A rubber motor, a loop of strip 3.2 x 1 mm, turns a toy aeroplane's propeller through this shaft with up to 15 N mm while pulling it rearward with up to 12 N. Taking the bearing's front face as zero, the bearing reaches 8 mm back with a 1.2 mm bore; in front come a 0.5 mm washer and a loose hub, 9 mm from its rear face to a driving seat whose rim lies 1.7 to 2.7 mm from the axis, beside a 1 mm step that the shaft must push, and ride over when the propeller overruns. Hub, washer and bearing all have to be threaded on before the shaft is closed, 50,000 times a year.

Everything threads over one end, so the shaft is plain 1.0 mm spring wire. A wire former bends the tang first, and the eye is bent after assembly.

The tang reaches 4 mm from the axis, past the hub's rim, and turns in at a 2 mm radius. It sits so that the hub has 1.5 mm of end play. That lets the tang clear the 1 mm step when the propeller overruns, and gives the bending jaws room behind the bearing.

The eye has a 3 mm radius, so the loop lies in a 5 mm opening. The wire leaves the shaft's line at 17 degrees and curls back round it, which puts the eye's centre on the axis and keeps the pull straight. At the eye's side, 12 N x 3 mm = 36 N mm gives 370 MPa, well within spring wire.

Both ends of the wire get a 0.2 mm chamfer, free of burrs, before the tang is bent. Cut square, they would keep burrs that can scratch a child's fingers, above all at the tang, which turns 1.3 mm outside the hub's rim. The tang's chamfer starts 3.8 mm from the axis, so the driving seat still meets the full round wire.

CAD program (OpenSCAD, mm):

```openscad
// Shaft.

$fn = 96;

BEARING_L = 8;
SHAFT_D = 1;
END_CHAMFER = 0.2;  // on both cut ends, free of burrs, before the tang is bent
WASHER_T = 0.5;
END_PLAY = 1.5;  // lets the tang ride over the ramp; bare wire ahead of the washer until the motor pulls
HUB_Z = WASHER_T + END_PLAY;
HUB_L = 9;
TANG_L = 4;
TANG_Z = HUB_Z + HUB_L + SHAFT_D / 2;
SHAFT_BEND_R = 2;
EYE_R = 3;  // the eye takes 1/8 inch rubber strip
EYE_NECK = 17;
NECK_L = (EYE_R * cos(EYE_NECK) - SHAFT_BEND_R * (1 - cos(EYE_NECK))) / sin(EYE_NECK);

bent = true;
diameter = SHAFT_D;

function polar(length, heading) = length * [cos(heading), sin(heading)];

// The point reached from start after a bend.
function bend_point(start, heading, angle, radius) =
    start + polar(2 * radius * abs(sin(angle / 2)), heading + angle / 2);

// A wire's centre line in the XZ plane, as [x, z, heading] points. A step is a straight length, or [angle, radius].
function bent_path(start, heading, steps, i = 0) =
    i == len(steps) ? [[start.x, start.y, heading]] :
    let (
        step = steps[i],
        bend = is_list(step),
        angle = bend ? step[0] : 0,
        n = bend ? ceil($fn * abs(angle) / 360) : 1,
        end = bend ? bend_point(start, heading, angle, step[1]) : start + polar(step, heading)
    )
    concat(
        [for (k = [0 : n - 1])
            let (a = angle * k / n, p = bend ? bend_point(start, heading, a, step[1]) : start)
            [p.x, p.y, heading + a]],
        bent_path(end, heading + angle, steps, i + 1)
    );

// The length of wire that the steps take.
function wire_length(steps, i = 0) =
    i == len(steps) ? 0 :
    (is_list(steps[i]) ? abs(steps[i][0]) * PI / 180 * steps[i][1] : steps[i]) + wire_length(steps, i + 1);

// From the tang to the eye's open end; the eye stays straight until propeller, washer and bearing are on.
function shaft_path(bent = true) =
    let (
        tang = [TANG_L - SHAFT_BEND_R, [90, SHAFT_BEND_R]],
        run = TANG_Z - SHAFT_BEND_R + BEARING_L,
        eye = [[EYE_NECK, SHAFT_BEND_R], NECK_L, [-EYE_NECK - 90, EYE_R], [-120, EYE_R],
               [70, SHAFT_BEND_R], 2 * SHAFT_D],
        shank = bent ? concat([run], eye) : [run + wire_length(eye)]
    )
    bent_path([TANG_L, TANG_Z], 180, concat(tang, shank));

// A ring of points around the wire, moved along it by shift.
function ring(p, r, shift = 0) =
    [for (k = [0 : $fn - 1])
        let (t = 360 * k / $fn)
        [p[0] + shift * cos(p[2]) - r * cos(t) * sin(p[2]),
         r * sin(t),
         p[1] + shift * sin(p[2]) + r * cos(t) * cos(p[2])]];

// Round wire along a path that starts and ends straight, with both ends chamfered.
module wire(path, diameter, chamfer) {
    r = diameter / 2;
    last = len(path) - 1;
    rings = concat(
        [ring(path[0], r - chamfer), ring(path[0], r, chamfer)],
        [for (i = [1 : last - 1]) ring(path[i], r)],
        [ring(path[last], r, -chamfer), ring(path[last], r - chamfer)]
    );
    n = len(rings);
    polyhedron(
        points = [for (points = rings) each points],
        faces = concat(
            [[for (k = [$fn - 1 : -1 : 0]) k]],
            [for (i = [0 : n - 2], k = [0 : $fn - 1])
                let (next = (k + 1) % $fn)
                [i * $fn + k, i * $fn + next, (i + 1) * $fn + next, (i + 1) * $fn + k]],
            [[for (k = [0 : $fn - 1]) (n - 1) * $fn + k]]
        ),
        convexity = 6
    );
}

wire(shaft_path(bent), diameter, END_CHAMFER);
```
